Nine chambers of a hydraulic motor are filled and emptied through this fixed plate, at up to 210 bar. On its front lie the rotor and the chambers, centred at 20 degrees and every 40 degrees on, between 30 and 43 mm radius; on its rear turns a valve disc with 16 evenly spaced radial slots, 7 mm wide, whose round ends are centred at 32 and 40 mm radius, and the metal between two slots must just shut off a chamber. The plate sits in a 121 mm recess, cut to suit its thickness and open inside 100 mm diameter, with an O-ring of 115 x 2.5 round each face; two 6 mm dowels stand 6 mm out of the stator in front at 51 mm radius, ±100 degrees, and a link 44.5 mm across passes the middle. The yearly number is 3,000.

The metal between two parallel-sided slots narrows toward the centre. A round hole that it covers at the inside would waste width further out. So each channel opens on the valve face in a tapered window, 8.6 mm wide at 40 mm radius and 5.5 mm at 32 mm. The disc's lands then cover it from end to end, within 0.01 mm a side.

The windows are 4 mm deep. Below them, plain 8.6 mm holes lead to the chambers.

The plate is 20 mm thick because the recess supports it only outside 100 mm. As a cantilever strip it bends about 0.004 mm at 210 bar; at 12 mm it would bend nearly five times as far.

Both faces have something sliding on them, so it is 20MnCr5, turned, milled, drilled, hardened, ground and lapped. Rebates 1.9 mm deep squeeze the O-rings by 24%. The 50 mm bore clears the link.

CAD program (OpenSCAD, mm):

```openscad
// Channel plate.

$fn = 96;

FIT = 0.04;  // comes off the plate's diameter, as play in the recess
GROOVE_W = 3.4;
GROOVE_H = 1.9;
ROLLERS = 9;
DOWEL_R = 51;
DOWEL_ANGLE = 100;
DOWEL_SLIP = 6.2;
DOWEL_ROOM = 7;
PLATE_D = 121;
PLATE_BORE = 50;
CHANNEL_T = 20;
CHANNEL_R = 40;
CHANNEL_D = 8.6;
WINDOW_R = 32;
WINDOW_D = 5.5;
WINDOW_H = 4;
eps = 0.01;

// A blind hole with the drill's point, down from the origin.
module drilled(d, depth, point = 140) {
    rotate_extrude()
        polygon([
            [0, eps],
            [0, -depth - d / 2 / tan(point / 2)],
            [d / 2, -depth],
            [d / 2, eps]
        ]);
}

// A plate that closes one end of the chambers, with a rebate for an O-ring round each face.
module side_plate(thick) {
    difference() {
        union() {
            cylinder(d = PLATE_D - 2 * GROOVE_W, h = thick, $fn = 240);
            translate([0, 0, GROOVE_H])
                cylinder(d = PLATE_D - FIT, h = thick - 2 * GROOVE_H, $fn = 240);
        }
        translate([0, 0, -eps])
            cylinder(d = PLATE_BORE, h = thick + 2 * eps, $fn = 240);
    }
}

// The tapered mouth of a channel on the valve face.
module window() {
    hull() {
        translate([CHANNEL_R, 0]) circle(d = CHANNEL_D);
        translate([WINDOW_R, 0]) circle(d = WINDOW_D);
    }
}

difference() {
    side_plate(CHANNEL_T);

    for (k = [0 : ROLLERS - 1])
        rotate([0, 0, (180 + 360 * k) / ROLLERS]) {
            translate([CHANNEL_R, 0, -eps])
                cylinder(d = CHANNEL_D, h = CHANNEL_T + 2 * eps);
            translate([0, 0, CHANNEL_T - WINDOW_H])
                linear_extrude(WINDOW_H + eps)
                    window();
        }

    for (a = [DOWEL_ANGLE, -DOWEL_ANGLE])
        translate([DOWEL_R * cos(a), DOWEL_R * sin(a), 0])
            rotate([180, 0, 0])
                drilled(DOWEL_SLIP, DOWEL_ROOM);
}
```
